This piece takes the cable and is also the fixed contact in a three-pole switch for 125 A at 690 V AC. Each switch has twelve (240,000 a year), half of them turned over, top to bottom.

x runs right from the pole's centre line, y outward from the switch's middle, in mm. The 50 mm² lug has an M8 hole and sits at (0, 57.5); poles are 36 apart. M4 screws hold the piece at (-3.5, 35.5) and (6.5, 35.5). It leaves by a slot 20.4 wide in a wall whose inner face is at y = 39.3.

Two sprung bridges, 2.5 apart, slide on from the right, one on each face, and each should lift 0.5. Their edges, bevelled 2 x 0.7, go from x = 2 to -12; they reach y = 16.5. The open gap is 7.

Keep clear of a wall from x = -4.7 to 16.4 that ends at y = 27.7 (its corner at x = -4.7 is rounded to a radius of 3.7), an 8.8 column at (-16.5, 34) and a barrier at x = -16.8.

Lifting two bridges 0.5 mm each from a 2.5 mm gap asks for 3.5 mm strip. I blank it from ETP copper and silver plate it, which keeps the contact resistance low.

The contact is a tongue from x = -16 to -5, which gives the 7 mm gap. Closed, the bridges overlap it by 7 mm. A lead-in of 2 x 0.7 mm is ground on its edge, and with the bridges' own bevels that leaves 3 mm of flat on flat. Both faces are bevelled because a bridge runs on each, and so the piece also works turned over. The tip at y = 10 gives 6.5 mm of contact length.

Between the wall's corner and the column the tongue narrows to 9 mm. That is the tightest section: 125 A / (9 x 3.5) = 4.0 A/mm², over a few millimetres.

The root is 23.8 mm wide, more than the slot, so its shoulders back up the screws when a cable pulls. Outside it is 20 mm wide, which leaves 16 mm of air between poles. The lug hole is 9 mm.

The model, in CadQuery:

```python
"""Terminal."""

import cadquery as cq

ROOM = 39.3  # half the height inside the housing
TERMINAL_W, TERMINAL_T, TERMINAL_END, LUG_Y, LUG_HOLE = 20, 3.5, 67.5, 57.5, 9
SCREW_Y, SCREW_X = 35.5, (-3.5, 6.5)
ROOT_HALF, ROOT_Y, ROOT_R = 12, 28, 4
TONGUE_LEFT, TONGUE_RIGHT, TONGUE_TIP = -16, -5, 10  # the fixed contact
BEVEL_W, BEVEL_DEPTH, BEVEL_END = 2, 0.7, 20  # on tongues and bridges


half, shoulder = TERMINAL_W / 2, ROOM - 0.15
corners = [  # x, y, radius
    (TONGUE_LEFT, TONGUE_TIP, 1.8), (TONGUE_RIGHT, TONGUE_TIP, 1.8), (TONGUE_RIGHT, ROOT_Y, ROOT_R),
    (ROOT_HALF, ROOT_Y, 1.8), (ROOT_HALF, shoulder, 1), (half, shoulder, 0.5), (half, TERMINAL_END, 1.2),
    (-half, TERMINAL_END, 1.2), (-half, shoulder, 0.5), (-ROOT_HALF + 0.2, shoulder, 1),
    (-ROOT_HALF + 0.2, ROOT_Y + 3, 3), (TONGUE_LEFT, ROOT_Y - 2, 3),
]
terminal = cq.Workplane("XY").polyline([(x, y) for x, y, r in corners]).close().extrude(TERMINAL_T)
for x, y, r in corners:
    terminal = terminal.edges(cq.selectors.NearestToPointSelector((x, y, TERMINAL_T / 2))).fillet(r)

terminal = (
    terminal.faces(">Z").workplane(origin=(0, 0, 0))
    .pushPoints([(0, LUG_Y)]).hole(LUG_HOLE)
    .pushPoints([(x, SCREW_Y) for x in SCREW_X]).hole(4.3)
)

for z, way in ((0, 1), (TERMINAL_T, -1)):  # lead-in for the bridges
    bevel = (
        cq.Workplane("XZ")
        .polyline([(TONGUE_RIGHT - BEVEL_W, z), (TONGUE_RIGHT, z), (TONGUE_RIGHT, z + way * BEVEL_DEPTH)])
        .close()
        .extrude(-BEVEL_END)
    )
    terminal = terminal.cut(bevel)

result = terminal
```
